- Clamps the upper flange of a rubber bellows to the underside of a mower's watertight body, round the opening for the cutter.
- Datum: the cutter's upright axis and the body's flat lower face.
- Opening in the body: 96 mm across.
- Bellows flange: 1.5 mm thick, out to a radius of 58.5 mm. It wants about a fifth of squeeze. Its neck curves down from the flange inside a radius of 50 mm.
- Screws: six, thread-forming, 3.5 mm, evenly spaced on a radius of 63 mm, into plastic.
- Room: with the cutter fully raised, the bellows' folds come within about 6 mm of the face, out to a radius of 57 mm.
- Wet grass and hose jets. 50,000 a year.

The rubber should be squeezed from 1.5 to 1.2 mm all round, and the same on every mower. So the ring doesn't rely on screw torque: its outer part has a step 1.8 mm high that lands on the body, and inside it a rib on the clamping face ends 1.2 mm from the body and squeezes the rubber.

The step begins at a radius of about 58.8 mm, just outside the flange, and so centres it too. The clamping face runs inward to 52 mm, which leaves the bellows' neck free to bend. The rib runs round the middle of this face, 2 mm wide and 0.6 mm high. The face itself stays 0.3 mm clear of the rubber, which so has room to spread beside the rib.

The screws are 63 mm apart, and between them the ring alone must press the rubber. I take die-cast aluminium A380 for its stiffness, 1.9 mm thick under the rubber and 3.7 mm at the screws. At 3.7 mm in all, it stays clear of the raised folds.

A ring of PA6-GF30 with a flat clamping face would be too limber to seal midway between the screws. The flange is a flat band, four times as wide as it is thick, and can't spread freely between two dry faces. At a fifth of squeeze even soft EPDM of 50 Shore A then pushes back with about 2.5 MPa, or 16 N on each millimetre of a band 6.5 mm wide. Moist PA6-GF30 has about 5,500 MPa and such a section 51 mm⁴, so that load, if it stayed, would bow the ring by 16 × 63⁴ / (384 × 5,500 × 51) = 2.3 mm. The push fades as the ring gives way, but the whole squeeze is only 0.3 mm, and nearly all of it would be lost.

Aluminium has 71,000 MPa, but with a flat face it could still bow by 0.18 mm. Hence the rib: it meets only about 3 N on each millimetre, and with a section of 50 mm⁴ the ring bows by 3 × 63⁴ / (384 × 71,000 × 50) = 0.03 mm.

The body's floor, 4 mm of PP-GF30, takes the same push from below. If a strip 30 mm wide round the opening carries it, with 160 mm⁴ and about 5,500 MPa, the floor bows by 3 × 63⁴ / (384 × 5,500 × 160) = 0.14 mm, nearly half of the squeeze. So I ask the body's designer for a collar round the opening, on the inside, 2.4 mm thick and 8 mm high. It brings the strip to 860 mm⁴ and its bow to 0.03 mm, and about 0.24 mm of squeeze is left midway.

It is a flat casting with its parting at the lower face, and the six holes, 3.9 mm across at that face, lie along the die's opening. They and the inner edge have 3° of draft.

CAD program (CadQuery, mm):

```python
"""Boot ring, which clamps the bellows' upper flange. The cutter's axis is the z axis; the body's lower face lies at z = 123, and the ring hangs below it."""

import math
import cadquery as cq

CASE_SCREW = (3.5, 13)
GASKET_GAP = 1.2
FLOOR_Z = 123
CUP_R = 42
BOOT_SCREW_R = 63
DIE_DRAFT = 3  # the ring is die-cast in aluminium A380


def tan(degrees):
    return math.tan(math.radians(degrees))


def post(d, height, draft):
    """A round post, d across at its foot; it widens upward by draft."""
    return cq.Solid.makeCone(d / 2, d / 2 + height * tan(draft), height)


clamp = FLOOR_Z - GASKET_GAP  # top of the rib, which alone squeezes the rubber
low, face = clamp - 2.5, clamp - 0.6  # the face leaves the rubber room to spread beside the rib
ring = (
    cq.Workplane("XZ")
    .polyline([
        (CUP_R + 10, low), (BOOT_SCREW_R + 5, low), (BOOT_SCREW_R + 4.9, FLOOR_Z), (BOOT_SCREW_R - 4.1, FLOOR_Z), (BOOT_SCREW_R - 4.2, face),
        (CUP_R + 14.5, face), (CUP_R + 14.4, clamp), (CUP_R + 12.4, clamp), (CUP_R + 12.3, face), (CUP_R + 10 + (face - low) * tan(DIE_DRAFT), face),
    ])
    .close()
    .revolve(360, (0, 0, 0), (0, 1, 0))
)

clearance = post(CASE_SCREW[0] + 0.4, FLOOR_Z + 1 - (low - 0.2), DIE_DRAFT)
holes = (
    cq.Workplane("XY", origin=(0, 0, low - 0.2))
    .polarArray(BOOT_SCREW_R, 0, 360, 6)
    .eachpoint(lambda loc: clearance.moved(loc), True)
)

result = ring.cut(holes)
```
